- A visible round plate that turns with a display hand, between its forearm and the box lid.
- Underneath is a hub 43.5 mm across, its top 3 mm above the lid. On top is the forearm's foot, whose ribs reach a radius of 50 mm.
- Four M3 x 16 screws clamp the stack, on a 31 mm circle at 45°, 135°, 225° and 315°. They pass through 8 mm of foot and need 5 mm of thread in the hub.
- Two 3 mm pins on the same circle, at 0° and 165°, line up forearm and hub.
- Leads run down the axis. The forearm's bore is 20 mm, and sockets of 9.8 x 6.4 mm must pass.
- Lid screw heads stand 1.65 mm high at a radius of 39 mm.
- Indoor use, three a year.

The screws settle the thickness: 16 mm less 8 mm of foot and 5 mm of thread leaves 3 mm. That is a stock MDF board, and a plain disc with round holes is quick to laser cut.

At 113 mm across, the disc shows a 6.5 mm rim beyond the forearm's ribs. It must stay flat, because its underside passes over the lid's screw heads with 3 - 1.65 = 1.35 mm to spare.

The centre hole is 20 mm, the same as the forearm's bore, so no ledge catches a socket on its way through. The six holes round it are all 3.4 mm. The pins fit loosely here on purpose: they line up the forearm with the hub, and a tight hole in the disc between them would only fight that. Between the centre hole and the small holes there is 3.8 mm of board.

The part in FreeCAD (millimetres):

```python
"""Disc."""

import FreeCAD as App
import Part
from FreeCAD import Vector

CLEAR_3 = 3.4
BOARD_T = 3  # MDF
DISC_D = 113
FOOT_SCREW_R = 15.5
FOOT_BORE_D = 20


def turned(point, angle):
    return App.Rotation(Vector(0, 0, 1), angle).multVec(point)


def polar(radius, angle):
    return turned(Vector(radius, 0, 0), angle)


FOOT_SCREWS = [polar(FOOT_SCREW_R, 45 + 90 * k) for k in range(4)]
FOOT_DOWELS = [polar(FOOT_SCREW_R, angle) for angle in (0, 165)]  # uneven, so the forearm goes on one way only

disc = Part.makeCylinder(DISC_D / 2, BOARD_T)
disc = disc.cut(Part.makeCylinder(FOOT_BORE_D / 2, BOARD_T + 2, Vector(0, 0, -1)))
for point in FOOT_SCREWS + FOOT_DOWELS:
    disc = disc.cut(Part.makeCylinder(CLEAR_3 / 2, BOARD_T + 2, point - Vector(0, 0, 1)))

result = disc
Part.show(result)
```
